The watertight hull of a small underwater vehicle ends forward in a half-round nose, through which a camera looks ahead. Design the curved wall that closes it from roof to floor. One a year.

Datum: the level, athwartships axis of the curve.
- Side plates: 8 mm thick, outer faces 220 mm apart, with half-round ends of 62 mm radius. The wall is cemented over their edges.
- Roof and floor: they end 62 mm behind the axis, with outer faces 70 mm above and below it. The outside must run on smoothly, since padded hoops bear there.
- An internal rib, 20 mm thick and 124 mm high, is centred on that seam and must support both sides of it.
- Camera: its lens reaches 43 mm ahead of the axis.
- Pressure: 0.05 MPa outside, in chlorinated water.

The wall must be clear and cement to its neighbours, so it is acrylic, 10 mm thick. I bend one sheet hot over a half-round form, which keeps the view free of seams. Milling the curve from a block would leave tool marks in front of the lens.

The outside radius is 70 mm, to continue roof and floor, and the inside is 60 mm, 17 mm clear of the lens. Straight legs run 62 mm back to the seam. On the curve, pressure causes 0.05 × 70 / 10 = 0.35 MPa of compression. The flat legs bend as well, and pass some of that bending into the curve. Even a leg held at one end alone would bear only 0.05 × 62² / 2 = 96 N mm per mm of width, or 96 / (10² / 6) = 5.8 MPa. Annealed cast acrylic stands about 10 MPa for long.

Hot bending doesn't hold edges to size, so the sheet is formed oversize and milled afterwards. Two rebates are cut then, each leaving 8 mm of wall. One along both sides drops over the side plates. One across the last 10 mm of each leg laps half the rib. They locate the nose for cementing and lengthen the path that water would have to take. Bending and milling leave stresses in the acrylic, and cement would craze it there, so the nose is annealed before it is cemented, and once more with the hull afterwards.

The model, in OpenSCAD:

```openscad
// Hull nose. Formed hot and oversize; its edges and the rebates for the sides and the rib are milled afterwards.

$fn = 180;
eps = 0.01;

WIDTH = 240;
FRAME_T = 8;
FRAME_H = 150;  // deep enough for the hull to float the ballast that it needs
NOSE_Y = 400;
FRONT_STRAP_Y = 338;
GAP = 5;  // between cage and hull, filled by rubber
SIDE_GAP = 2;
WALL = 10;
SIDE_WALL = 8;
HULL_W = WIDTH - 2 * (FRAME_T + SIDE_GAP);
HULL_H = FRAME_H - 2 * GAP;
LAND_T = 8;  // what the rebates leave, measured from the outer face: the hull's height doesn't depend on the sheet's thickness
LAND_W = HULL_W - 2 * SIDE_WALL;
LAND_H = HULL_H - 2 * LAND_T;
SEAM_Y = FRONT_STRAP_Y;
RIB_T = 20;

leg = NOSE_Y - SEAM_Y;

// A half disc toward +x, extended by a straight part toward -x.
module arch(r, leg) {
    polygon(concat(
        [[-leg, r], [-leg, -r]],
        [for (i = [0 : $fn / 2]) let (a = -90 + i * 360 / $fn) r * [cos(a), sin(a)]]
    ));
}

// A half ring about the x axis, open toward -y, with two straight legs.
module hoop(radius, thickness, leg, width) {
    rotate([90, 0, 90])
        linear_extrude(width, center = true)
            difference() {
                arch(radius + thickness, leg);
                arch(radius, leg + eps);
            }
}

difference() {
    union() {
        hoop(HULL_H / 2 - WALL, WALL, leg, LAND_W);
        hoop(LAND_H / 2, LAND_T, leg, HULL_W);
    }
    translate([0, -leg, 0])
        cube([HULL_W, RIB_T, LAND_H], center = true);
}
```
